A small mobile robot has an upper shelf for the buyer's electronics. Design that shelf.

- It rests on four hexagonal posts, 4.7 mm across flats, at x ±32.7 and y ±14 mm from its centre.
- An M2.5 x 8 screw with a 5 mm head enters each post from above. The posts are threaded 6 mm deep.
- The shelf must not slide on its posts.
- Buyers fix boards of unknown hole patterns with M2.5 or M3 screws, without drilling, and lead wires through. Fixing points follow the 14 mm grid of the robot's main plate.
- It covers a 50 x 50 mm driver board.
- Load: 5 N anywhere, edges included.
- Indoor use; the top is in view.
- 10,000 a year.

Buyers need many fixing points, so the shelf is a grid of slots. Injection moulding in ABS forms all 52 in one shot, and 10,000 a year pays for the tool.

Eight by four cells of 14 mm give 112 x 56 mm. Each slot is 7.3 x 3.3 mm, for M3 or M2.5. The post screws fall at the inner ends of slots centred at x ±35, with 0.1 mm to spare, so the shelf can't slide along them.

At 3.5 mm thick, it leaves 4.5 mm of each screw in the post. Pockets 1 mm deep in both faces thin the cells to 1.5 mm and save plastic. With 5 N on an end edge, 23.3 mm beyond the posts, the weakest row (I at least 54 mm⁴) sees about 3.8 MPa, averaged over its width.

Walls have 1° of draft. The two gates sit in dimples on top, so their marks stay 0.1 mm below the face.

The model, in FreeCAD:

```python
"""Deck."""

import math

import FreeCAD as App
import Part
from FreeCAD import Vector

DRAFT = 1
OVERRUN = 0.2  # of a cutting body past the face that it cuts
GRID = 14
CELLS_ACROSS = 8
DECK_CELLS = 4
PLATE_T, PLATE_R = 3.5, 4
SLOT_L, SLOT_W = 7.3, 3.3  # for M3 and M2.5 screws
POCKET, POCKET_R, POCKET_DEPTH, POCKET_SLOPE = 8.4, 1.8, 1, 42
DIMPLE_D, DIMPLE_DEPTH, DIMPLE_PIP, DIMPLE_PITCH = 3, 0.3, 1, 4 * GRID

UP = Vector(0, 0, 1)


def closed_wire(arcs):
    """Join counterclockwise arcs with straight lines."""
    edges = []
    for i, (centre, radius, start, end) in enumerate(arcs):
        edges.append(Part.makeCircle(radius, centre, UP, start, end))
        next_centre, next_radius, next_start, _ = arcs[(i + 1) % len(arcs)]
        a, b = math.radians(end), math.radians(next_start)
        edges.append(Part.makeLine(
            centre + Vector(radius * math.cos(a), radius * math.sin(a), 0),
            next_centre + Vector(next_radius * math.cos(b), next_radius * math.sin(b), 0)))
    return Part.Wire(edges)


def rounded_block(length, width, radius, bottom, top, slope):
    """Rounded rectangle, sized at z = 0, that narrows upwards by the slope."""
    x, y = length / 2 - radius, width / 2 - radius
    wires = []
    for z in (bottom, top):
        r = radius - z * math.tan(math.radians(slope))
        wires.append(closed_wire([
            (Vector(x, y, z), r, 0, 90),
            (Vector(-x, y, z), r, 90, 180),
            (Vector(-x, -y, z), r, 180, 270),
            (Vector(x, -y, z), r, 270, 360),
        ]))
    return Part.makeLoft(wires, True, True)


def slot_block(length, width, bottom, top, slope):
    """Slot, sized at z = 0, that narrows upwards by the slope."""
    x = (length - width) / 2
    wires = []
    for z in (bottom, top):
        r = width / 2 - z * math.tan(math.radians(slope))
        wires.append(closed_wire([
            (Vector(x, 0, z), r, -90, 90),
            (Vector(-x, 0, z), r, 90, 270),
        ]))
    return Part.makeLoft(wires, True, True)


def grid(pitch, across, along):
    """Placements of a grid centred on the origin."""
    return [App.Placement(Vector((i - (across - 1) / 2) * pitch, (j - (along - 1) / 2) * pitch, 0),
                          App.Rotation())
            for i in range(across) for j in range(along)]


cells = DECK_CELLS
dimples = 1
dimple_face = "top"

pocket = rounded_block(POCKET, POCKET, POCKET_R, -OVERRUN, POCKET_DEPTH, POCKET_SLOPE)
slot = slot_block(SLOT_L, SLOT_W, -OVERRUN, PLATE_T + OVERRUN, -DRAFT)
cross_slot = slot.rotated(Vector(0, 0, 0), UP, 90)

# The pip stands on the floor of the dimple, below the face of the plate
dimple = Part.makeCone(DIMPLE_D / 2, DIMPLE_D / 2 - DIMPLE_DEPTH, DIMPLE_DEPTH)
dimple = dimple.cut(Part.makeCylinder(DIMPLE_PIP / 2, DIMPLE_DEPTH, Vector(0, 0, DIMPLE_DEPTH / 3)))

faces = {"under": App.Placement(),
         "top": App.Placement(Vector(0, 0, PLATE_T), App.Rotation(Vector(1, 0, 0), 180))}
cuts = [*(slot.transformed(at.toMatrix()) for at in grid(GRID, CELLS_ACROSS, cells - 1)),
        *(cross_slot.transformed(at.toMatrix()) for at in grid(GRID, CELLS_ACROSS - 1, cells)),
        *(pocket.transformed((face * at).toMatrix())
          for face in faces.values() for at in grid(GRID, CELLS_ACROSS, cells)),
        *(dimple.transformed((faces[dimple_face] * at).toMatrix())
          for at in grid(DIMPLE_PITCH, 2, dimples))]

plate = rounded_block(CELLS_ACROSS * GRID, cells * GRID, PLATE_R, 0, PLATE_T, DRAFT)
plate = plate.cut(cuts)

result = plate
Part.show(result)
```
